On top of a drone sits a square electronics box. Two opposite sides use this wall, and posts carry the lid. Datum: the middle of the wall's lower edge.

- Fill 37 mm between floor and lid, both 1.5 mm thick. Each has slots at ±18 mm, 1.8 mm wide and 10.1 mm in straight length.
- Cover the edges of the two end walls, whose outer faces lie at ±51.5 mm. The lid ends at ±54.5 mm.
- Let three leads out on one side: a flat one, 11 x 1.4 mm, on the floor at x = 0; a 2.6 mm one near the floor at x = -39; a 3.8 mm one about 5 mm under the lid at x = 39.5.
- The lower leads are in place, plugs fitted, before the wall goes on from above. The upper one is laid in before the lid.
- One shape for both sides; 400 a year.

Because the posts carry the lid, this wall only closes the box. It is 1.5 mm phenolic laminate, light and cheap to rout.

The leads decide its edges. A closed hole would mean threading a plug through, so each way out is an open notch. Two are in the lower edge, 14 x 4 mm and 6 x 5 mm, and the wall drops over the leads. The third, 13 x 8 mm, is open at the top, so the last lead can be laid in before the lid closes it. The second wall is the same piece with its notches unused, which saves a part number.

The wall is 103 mm long and ends flush with the end walls' outer faces. Two 10 mm tabs on each long edge fit the slots. Reliefs of 1 mm radius at their roots let the edge sit flat on floor and lid.

The model, in build123d:

```python
"""Box side wall, drawn flat with Y up. The origin is at mid-height, 18.5 mm above the middle of the lower edge."""

from build123d import *

SHEET = 1.5
TAB_W = 10
TAB_RELIEF = 2
BOX_AT, BOX_H, BOX_TABS = 50.75, 37, (-18, 18)
BOX_NOTCHES = [(0, 0, 14, 4), (-39, 0, 6, 5), (38, 1, 13, 8)]  # x, at the top, width, depth


def wall_outline(length, height, tabs):
    """A wall with tabs on both long edges and a relief at each tab's root."""
    with BuildSketch(mode=Mode.PRIVATE) as wall:
        Rectangle(length, height)
        with Locations(*[(x, 0) for x in tabs]):
            Rectangle(TAB_W, height + 2 * SHEET)
        with Locations(*[(x + i * (TAB_W + TAB_RELIEF) / 2, j * height / 2) for x in tabs for i in (-1, 1) for j in (-1, 1)]):
            Circle(TAB_RELIEF / 2, mode=Mode.SUBTRACT)
    return wall.sketch


def box_wall_length(along_x):
    return 2 * BOX_AT + (SHEET if along_x else -SHEET - 0.2)


with BuildPart() as wall:
    with BuildSketch():
        add(wall_outline(box_wall_length(True), BOX_H, BOX_TABS))
        for x, top, width, depth in BOX_NOTCHES:
            with Locations((x, BOX_H * (top - 0.5))):
                RectangleRounded(width, 2 * depth, 1.5, mode=Mode.SUBTRACT)
    extrude(amount=SHEET)

result = wall.part
```
